A drone's bottom plate has an opening of 69 × 50 mm in its middle. This part spans the opening and carries the payload strap.

- Datum: centre of the opening, x along its 69 mm side
- Four M2.5 screws at (±23, ±22) mm
- Payload 1.5 kg, hung on a 25 mm strap; a hard landing reaches 17.5 g, so it pulls with 257 N
- Strap ends pass into the opening, which reaches y = ±25 mm for x within ±13 mm
- Payload leads pass through the middle
- Outdoors, with as little mass as possible
- 3,000 needed each year

The strap pulls hard, but the screws stand only 46 mm apart. I rout the piece from 2 mm carbon/epoxy sheet.

Two strap slots lie at y = ±20 mm, over the open part of the hub, so the strap can pass through. They are 26 mm long for the 25 mm strap, 4.4 mm wide at the waist and 6 mm at their round ends. A 30 × 14 mm window between them takes thin leads; the strap crosses it and leaves 2.5 mm free at each end.

The strap pulls on the two strips between the window and the slots, each 10.8 mm wide. Taken as a beam with the load in its middle, they see 257 × 46 / 4 = 2,960 N mm. Their section modulus is 21.6 × 2² / 6 = 14.4 mm³, so the stress is 205 MPa, against about 500 MPa for this sheet.

The outline is 64 × 62 mm. The four screw holes are 2.7 mm.

The model, in CadQuery:

```python
"""Cover plate."""

import cadquery as cq

PLATE = 2  # thickness of the sheet
CLEAR_D = 2.7
CORNER_R = 1.8  # routed corners
DECK_X, DECK_Y = 23, 22  # the four screws
COVER_OUTLINE = [(32, 0), (32, 9), (27, 17.5), (27, 26), (19, 26), (16.5, 31), (9, 31), (6.5, 29.5), (0, 29.5)]
COVER_SLOT_Y, COVER_SLOT = 20, (26, 6, 4.4)  # length, ends, waist
COVER_WINDOW = (30, 14)


def about_y(half):
    return [(x, y) for x, y in half if x] + [(-x, y) for x, y in reversed(half) if x]


def about_x(half):
    return [(x, y) for x, y in half if y] + [(x, -y) for x, y in reversed(half) if y]


def about_both(quarter):
    return about_x(about_y(quarter))


def routed(points):
    """A polygon with routed corners."""
    return cq.Workplane("XY").polyline(points).close().extrude(PLATE).edges("|Z").fillet(CORNER_R)


def dog_bone(length, ends, waist):
    """A strap slot along x with round, wider ends."""
    round_ends = cq.Workplane("XY").rarray(length - ends, 1, 2, 1).circle(ends / 2).extrude(PLATE)
    return (
        cq.Workplane("XY")
        .rect(length - ends, waist)
        .extrude(PLATE)
        .union(round_ends)
        .edges("|Z")
        .edges("<Y or >Y")
        .fillet(CORNER_R)
    )


strap_slot = dog_bone(*COVER_SLOT)

result = (
    routed(about_both(COVER_OUTLINE))
    .cut(strap_slot.translate((0, COVER_SLOT_Y, 0)))
    .cut(strap_slot.translate((0, -COVER_SLOT_Y, 0)))
    # lead window
    .faces(">Z")
    .workplane(origin=(0, 0, PLATE))
    .slot2D(*COVER_WINDOW)
    .cutThruAll()
    .faces(">Z")
    .workplane(origin=(0, 0, PLATE))
    .rarray(2 * DECK_X, 2 * DECK_Y, 2, 2)
    .hole(CLEAR_D)
)
```
